A drone has clockwise and anticlockwise propellers, and owners will mix them up. This cap sits between a clockwise motor and its propeller, hides the motor's open top and refuses the wrong propeller. Datum: the motor bell's flat top, seen from above, in mm.

- Bell: 21.1 across, with openings out to 19. Its boss is 9.7 across and 2.0 high, and the openings cut it to a cross, with arms 3.2 wide along the screws and 2.4 wide across them.
- A 1.98 shaft rises through the centre to 6.0.
- Two M1.6 screws at (0, ±3.25) clamp the propeller and reach 2.5 into the boss.
- The propeller seats at 3.2. Its hollow hub is 13.4 outside and 11.3 inside, with a 3.5 bar along the screws and a 0.9 rib across the centre. The rib lies at +32° from x on the right propeller, and at -32° on the wrong one.
- 11,800 rpm, 1.1 N thrust, 13 mN m.
- 100,000 a year.

The cap has to be stiff under the screws and light at 11,800 rpm, so it is injection moulded in glass-filled nylon, PA6-GF30. It is bonded to the bell and stays there when a propeller comes off.

It bears on the boss alone, through 1.2 mm of plastic. Its rim, 20.4 mm across, covers the openings and hangs 0.1 mm clear of the bell, so it can't lift the seat.

Two dogs stand on top inside the hub, from -62° to -12° and again opposite. The right propeller's rib passes between them. The wrong one's lands on them and stands 3.2 mm high. Its screws reach only 2.5 mm, so at nominal length they stop 0.7 mm short of the thread. A 12 mm screw may be 0.35 mm over length, and even that one stops 0.35 mm short. With dogs 2.6 mm high it would catch 0.25 mm of thread, and the cap wouldn't surely refuse the wrong propeller. The right propeller's hub is hollow to 7.3 mm and clears the dogs.

The dogs' outer radius is 5.5 mm, just inside the hub. The centre hole is 2 mm, so the shaft centres the cap, and the screw holes are 1.8 mm.

CAD program (FreeCAD, mm):

```python
"""Clockwise motor cap. z = 0 lies 13.8 below the bell's flat top."""

import FreeCAD as App
import Part
from FreeCAD import Vector
from math import sin, tan

THIN = 0.9  # filled nylon
PLAY = 0.1
SIDES = (1, -1)  # right, left
MOTOR_CLEAR = 1.8
BELL_TOP = 13.8
BOSS_TOP = 15.8
PROP_PCD = 6.5
SHAFT_D = 2
CAP_D, CAP_RIM, CAP_TOP = 20.4, BELL_TOP + PLAY, 17
DOG_START = 12
DOG_ARC = 50
DOG_H = 3.2  # under the wrong propeller, even a screw 0.35 over length stops short of the thread
HUB_D = 13.4
ORIGIN = Vector(0, 0, 0)
Z_AXIS = Vector(0, 0, 1)


def outline(*corners):
    """A polygon through (radius, z), or (radius, z, corner radius)."""
    points = [Vector(corner[0], 0, corner[1]) for corner in corners]
    bends = []
    for i, corner in enumerate(corners):
        point = points[i]
        if len(corner) == 2:
            bends.append([point])
            continue
        radius = corner[2]
        back = (points[i - 1] - point).normalize()
        ahead = (points[(i + 1) % len(points)] - point).normalize()
        half = back.getAngle(ahead) / 2
        inward = (back + ahead).normalize()
        start = point + back * (radius / tan(half))
        middle = point + inward * (radius / sin(half) - radius)
        end = point + ahead * (radius / tan(half))
        bends.append([start, middle, end])
    edges = []
    for bend, following in zip(bends, bends[1:] + bends[:1]):
        if len(bend) == 3:
            edges.append(Part.Arc(*bend).toShape())
        edges.append(Part.LineSegment(bend[-1], following[0]).toShape())
    return Part.Face(Part.Wire(edges))


def holes(d, points, start, end):
    return [Part.makeCylinder(d / 2, end - start, Vector(x, y, start)) for x, y in points]


def turned(*corners):
    """Revolves a profile of (radius, z) about z."""
    return outline(*corners).revolve(ORIGIN, Z_AXIS, 360)


def prop_screws():
    return [(0, way * PROP_PCD / 2) for way in SIDES]


def make_motor_cap():
    """For a motor that turns anticlockwise."""
    r, dog = CAP_D / 2, HUB_D / 2 - THIN - 0.3
    cap = turned((0, CAP_TOP), (HUB_D / 2 + 0.5, CAP_TOP, 3), (r - 0.2, CAP_TOP - 1, 1.2), (r, CAP_RIM), (r - 1, CAP_RIM), (r - 1.2, BELL_TOP + 1.4), (HUB_D / 2, BOSS_TOP), (0, BOSS_TOP))
    base = Vector(0, 0, CAP_TOP)
    for start in (DOG_START, DOG_START + 180):
        sector = Part.makeCylinder(dog, DOG_H, base, Z_AXIS, DOG_ARC)
        sector = sector.cut(Part.makeCylinder(dog - 1, DOG_H, base))
        sector.rotate(ORIGIN, Z_AXIS, start)
        cap = cap.fuse(sector)
    for hole in holes(MOTOR_CLEAR, prop_screws(), BOSS_TOP, CAP_TOP) + holes(SHAFT_D, [(0, 0)], BOSS_TOP, CAP_TOP):
        cap = cap.cut(hole)
    return cap.removeSplitter()


piece = make_motor_cap()

result = piece.mirror(ORIGIN, Vector(0, 1, 0))
Part.show(result)
```
